A rack UPS rail needs a left-hand extension that slides in its channel and carries up to 105 N to the rear post. With the rail closed, measure forward from the post's front face, inward from its hole column and up from the U line. Three M5 press nuts, 8.7 mm across in 6.44 mm holes, sit on the column at 6.35, 38.1 and 66.68 mm. The channel lies 9.2 to 14.0 mm inward and 2.4 to 79.4 mm up; its end, 5 mm forward, stops the closing. Its lower lip, 14.0 to 16.0 mm inward, has its front end 106 mm forward and must stop the opening after 379 mm, against a 250 N pull. The UPS slides past inward of that. The channel's wall has 25 x 14 mm air slots: twelve columns 36.9 mm apart, the foremost at 466 mm, in rows 20.6, 40.9 and 61.2 mm up. Make 50,000 a year, for dry rooms.

The channel settles the sheet. I want folded edges, so that a rounded face slides and not a cut one. An open hem in 1.5 mm sheet with a 0.75 mm inside radius is 4.5 mm wide, which leaves 0.15 mm a side in the 4.8 mm channel. In 2 mm sheet with the same radius it would be 5.5 mm and not go in. The material is galvanised coil in DX53D, a forming steel as strong as DC01, stamped in a progressive die.

The flange is 81 mm high. Its shoulders stand 2.15 mm beyond the hems, above and below, and meet the channel's end to stop the closing.

For the other stop, the first 10 mm of the lower hem is slit off. It stays shut while the part enters the channel and is then opened flat. It reaches 15.85 mm inward, clear of the UPS, and catches at least 1.7 mm of the lip: 250 / (1.7 × 1.5) = 98 MPa. The slots repeat the channel's pattern, so they line up when closed.

The model, in FreeCAD:

```python
"""Rear member left. Origin: outer face of the web, its tip, underside of the flange.

The front member is the channel; its hooks are the folded edges that hold the hems.
"""

import math
import FreeCAD as App
import Part
from FreeCAD import Vector

LENGTH = 527
U = 44.45
U_HOLES = (6.35, 22.225, 38.1)
U_GAP = 0.4                       # from the U line up to the rail's underside
FRONT_HOLES = [n * U + z - U_GAP for n in range(2) for z in U_HOLES]
REAR_HOLES = FRONT_HOLES[::2]     # the right rail's are like the left's
HOLE_OUT = 7.2                    # from the front web out to the hole column
FLANGE_OUT = 14.5
FLANGE_R = 1                      # inside radius of the bend; tight, to keep it clear of the nut holes
CORNER_R = 3
EASE_R = 1                        # the small corners of all blanks
NUT_HOLE = 6.44                   # middle of the nut's 6.40 to 6.48
SLOT_L, SLOT_W = 25, 14
SLOT_COLUMNS, SLOT_ROWS = 12, 3
COLUMN_PITCH, ROW_PITCH = 36.9, 20.3
SLOT_Y = 61                       # first column, from the closed rail's front end
PLAY = 0.15                       # all round the hems
LEAD_IN = 4                       # ramps that steer the UPS past the upper hem and the stop tab
FRONT_T = 2
FRONT_L = 522
HOOK_TOP = 81
MIDDLE = HOOK_TOP / 2
TOP_LIP = 6.5
REAR_T = 1.5
HEM_R = REAR_T / 2
HEM_FOLD = HEM_R + REAR_T
HEM_H = 6
HEM_LEG = HEM_H - HEM_FOLD
REAR_X = FRONT_T + PLAY
HOOK_W = 2 * (REAR_X + HEM_FOLD)
REAR_Y = 32                       # its tip, from the closed rail's front end
REAR_L = LENGTH - REAR_Y
REAR_H = HOOK_TOP - 2 * REAR_X
SHOULDER = FRONT_L - REAR_Y       # the flange's shoulders meet the hooks and end closing
HEM_END = SHOULDER - REAR_T       # inside the hooks
HEM_RELIEF = HEM_FOLD + REAR_T / 2
REAR_NOTCHES = [(HEM_END + REAR_T / 2, edge) for edge in (-1, 1)]
WEB_SLIT_L, WEB_SLIT_Y, WEB_SLIT_Z = 16, 475, 70   # under the upper hem, one thickness wide
TAB_L = 10
TAB_W = HOOK_W - REAR_X - PLAY    # it stays inside the hook's face, out of the way of the UPS
TAB_RAMP = 1.8
SLIT_R = 0.7                      # end of the slit beside the tab

X_AXIS, Y_AXIS, Z_AXIS = Vector(1, 0, 0), Vector(0, 1, 0), Vector(0, 0, 1)


def outline(*path):
    """Face inside a path of points, closed by a line; a pair of points is an arc's middle and end."""
    edges = []
    start = path[0]
    for step in path[1:] + path[:1]:
        if isinstance(step, tuple):
            edges.append(Part.Arc(start, step[0], step[1]).toShape())
            start = step[1]
        else:
            edges.append(Part.LineSegment(start, step).toShape())
            start = step
    return Part.Face(Part.Wire(edges))


def parallel(edge, axis):
    """Whether an edge is straight and runs along the axis."""
    return edge.Curve.TypeId == "Part::GeomLine" and edge.Curve.Direction.cross(axis).Length < 1e-6


def hem(edge, length):
    """The rear member's upper (1) or lower (-1) hem, from its rear end forward."""
    solid = outline(
        Vector(-HEM_FOLD, 0, 0),
        (Vector(0, 0, edge * HEM_FOLD), Vector(HEM_FOLD, 0, 0)),
        Vector(HEM_FOLD, 0, -edge * HEM_LEG),
        Vector(HEM_R, 0, -edge * HEM_LEG),
        Vector(HEM_R, 0, 0),
        (Vector(0, 0, edge * HEM_R), Vector(-HEM_R, 0, 0)),
    ).extrude(Vector(0, -length, 0))
    solid.translate(Vector(HEM_FOLD, HEM_END, MIDDLE + edge * (REAR_H / 2 - HEM_FOLD)))
    return solid


def lead_in(x, y, z):
    """Cutter for the front end of a lip that turns down about (x, z): the blank's edge slants across the bend."""
    square = Part.makePolygon([
        Vector(0, 0, 0),
        Vector(0, -TOP_LIP, 0),
        Vector(TOP_LIP, -TOP_LIP, 0),
        Vector(TOP_LIP, 0, 0),
        Vector(0, 0, 0),
    ])
    spine = Part.Wire(Part.makeLine(Vector(0, 0, 0), Vector(0, 0, LEAD_IN)))
    quarter_turn = Part.makeHelix(4 * LEAD_IN, LEAD_IN, 1)
    twist = Part.BRepOffsetAPI.MakePipeShell(spine)
    twist.setAuxiliarySpine(quarter_turn, True, 0)
    twist.add(square)
    twist.build()
    twist.makeSolid()
    cutter = Part.makeBox(TOP_LIP, TOP_LIP, LEAD_IN, Vector(0, -TOP_LIP, 0)).fuse(twist.shape())
    cutter.rotate(Vector(0, 0, 0), X_AXIS, 90)
    cutter.translate(Vector(x, y + LEAD_IN, z))
    return cutter


def lip_corners(member, *heights):
    """The corners of the free edges of the hems."""
    return [edge for edge in member.Edges
            if parallel(edge, X_AXIS) and any(abs(edge.CenterOfMass.z - z) < 0.01 for z in heights)]


def slot_places(first):
    """Middles of a web's slots, along and up."""
    return [(first + column * COLUMN_PITCH, MIDDLE + (row - (SLOT_ROWS - 1) / 2) * ROW_PITCH)
            for column in range(SLOT_COLUMNS) for row in range(SLOT_ROWS)]


def slot(y, z, length, width, angle=0):
    """Cutter for a slot through the web."""
    r = width / 2
    reach = length / 2 - r
    cutter = outline(
        Vector(0, reach, -r),
        (Vector(0, reach + r, 0), Vector(0, reach, r)),
        Vector(0, -reach, r),
        (Vector(0, -reach - r, 0), Vector(0, -reach, -r)),
    ).extrude(Vector(REAR_T, 0, 0))
    cutter.rotate(Vector(0, 0, 0), X_AXIS, angle)
    cutter.translate(Vector(0, y, z))
    return cutter


diagonal = math.sqrt(0.5)

# Flange with its shoulders
bend_y = REAR_L - REAR_T - FLANGE_R
bend_r = FLANGE_R + REAR_T
flange = outline(
    Vector(REAR_T, SHOULDER, 0),
    Vector(REAR_T, bend_y, 0),
    (Vector(-FLANGE_R + bend_r * diagonal, bend_y + bend_r * diagonal, 0), Vector(-FLANGE_R, REAR_L, 0)),
    Vector(-FLANGE_OUT - REAR_X, REAR_L, 0),
    Vector(-FLANGE_OUT - REAR_X, REAR_L - REAR_T, 0),
    Vector(-FLANGE_R, REAR_L - REAR_T, 0),
    (Vector(-FLANGE_R + FLANGE_R * diagonal, bend_y + FLANGE_R * diagonal, 0), Vector(0, bend_y, 0)),
    Vector(0, SHOULDER, 0),
).extrude(Vector(0, 0, HOOK_TOP))
flange_corners = [edge for edge in flange.Edges
                  if parallel(edge, Y_AXIS) and abs(edge.CenterOfMass.x + FLANGE_OUT + REAR_X) < 0.01]
flange = flange.makeFillet(CORNER_R, flange_corners)
flange = flange.cut([
    Part.makeCylinder(NUT_HOLE / 2, REAR_T, Vector(-HOLE_OUT - REAR_X, REAR_L, z), Vector(0, -1, 0))
    for z in REAR_HOLES
])

# Web with slots and relief notches
web_h = REAR_H - 2 * HEM_FOLD
web = Part.makeBox(REAR_T, SHOULDER, web_h, Vector(0, 0, MIDDLE - web_h / 2))
openings = [slot(y, z, SLOT_L, SLOT_W) for y, z in slot_places(SLOT_Y - REAR_Y)]
openings += [slot(y, MIDDLE + edge * REAR_H / 2, 2 * HEM_RELIEF, REAR_T, 90) for y, edge in REAR_NOTCHES]
openings.append(slot(WEB_SLIT_Y, WEB_SLIT_Z, WEB_SLIT_L, REAR_T))
web = web.cut(openings)

# Hems
upper_hem = hem(1, HEM_END).cut(lead_in(HEM_FOLD, 0, MIDDLE + REAR_H / 2 - HEM_FOLD))
lower_hem = hem(-1, HEM_END - TAB_L - REAR_T)
member = flange.multiFuse([web, upper_hem, lower_hem]).removeSplitter()
member = member.makeFillet(
    EASE_R, lip_corners(member, MIDDLE - REAR_H / 2 + HEM_H, MIDDLE + REAR_H / 2 - HEM_H))

# Stop tab, and the curl that runs on under its slit
tab_bottom = MIDDLE - REAR_H / 2
tab_leg = TAB_W - HEM_FOLD
curl = outline(
    Vector(-HEM_FOLD, 0, 0),
    (Vector(-HEM_FOLD * diagonal, 0, -HEM_FOLD * diagonal), Vector(0, 0, -HEM_FOLD)),
    Vector(0, 0, -HEM_R),
    (Vector(-HEM_R * diagonal, 0, -HEM_R * diagonal), Vector(-HEM_R, 0, 0)),
).extrude(Vector(0, -TAB_L - REAR_T, 0))
curl.translate(Vector(HEM_FOLD, TAB_L + REAR_T, tab_bottom + HEM_FOLD))
tab = outline(
    Vector(0, 0, 0),
    Vector(tab_leg - TAB_RAMP, 0, 0),
    Vector(tab_leg, LEAD_IN, 0),
    Vector(tab_leg, TAB_L, 0),
    Vector(0, TAB_L, 0),
).extrude(Vector(0, 0, REAR_T))
tab.translate(Vector(HEM_FOLD, 0, tab_bottom))
member = member.fuse(curl.fuse(tab)).removeSplitter()
slit_end = App.BoundBox(
    HEM_FOLD - 0.1, TAB_L - 0.1, tab_bottom - 0.1,
    HEM_FOLD + 0.1, TAB_L + REAR_T + 0.1, tab_bottom + REAR_T + 0.1,
)
slit_corners = [edge for edge in member.Edges
                if parallel(edge, Z_AXIS) and slit_end.isInside(edge.CenterOfMass)]
member = member.makeFillet(SLIT_R, slit_corners)

result = member
Part.show(result)
```
